The rotor core of a servo motor is two packs, each 33 mm long, on one shaft. This part builds both packs; one motor takes 66 mm of core, and we make 12,000 motors a year.

Datum is the shaft axis. The shaft's seat is 36.06 mm js6 with a flat 17 mm from the axis. Round each pack lie eight magnets at 45° pitch, 32.4 mm long. Their inner faces are arcs of 34.25 mm radius, and 1.8 mm is free between neighbours there. They are glued on.

The second row of magnets must stand 7.5° round from the first, to cancel cogging. Both packs sit on the same flat. Peak torque is 21.5 N m over all sixteen magnets, top speed 3000 rpm. The packs are pressed on and must not work loose.

Sixty-six sheets of 0.5 mm make a pack, so a motor takes 132 and a year about 1.6 million. One compound die cuts bore and outline together, which keeps them concentric. M400-50A carries the flux with low loss from slot ripple.

The outline is 68.4 mm across, leaving 0.05 mm for glue under the magnets. Eight ribs, 1.5 mm wide and 0.8 high, stand between them with 0.15 mm a side. They place the magnets and back up the glue: at peak torque each magnet pushes with about 39 N, under 2 MPa on its rib.

The flat in the bore lies 3.75° off the middle of a pole. Turning a pack over moves its poles to the other side of the flat, so the rows differ by 7.5° and one die serves both.

The bore is 36 mm, +0.03 and -0.04, which gives 0.02 to 0.11 mm of press on the shaft.

The model, in build123d:

```python
"""Rotor lamination."""

from build123d import *

PLAY = 0.02  # between the bore's flat and the shaft's
SHEET_T = 0.5
POLES = 8
SKEW = 7.5
CORE_D = 68.4
CORE_BORE = 36
CORE_FLAT = 17
POLE_RIB_W = 1.5
POLE_RIB_H = 0.8


def core_bore():
    with BuildSketch() as bore:
        Circle(CORE_BORE / 2)
        split(bisect_by=Plane.XZ.offset(-CORE_FLAT - PLAY))
    return bore.sketch.face()


with BuildPart() as sheet:
    with BuildSketch():
        Circle(CORE_D / 2)
        with PolarLocations(CORE_D / 2, POLES, 180 / POLES - SKEW / 2):
            Rectangle(2 * POLE_RIB_H, POLE_RIB_W)
        add(core_bore(), mode=Mode.SUBTRACT)
    extrude(amount=SHEET_T)

result = sheet.part
```
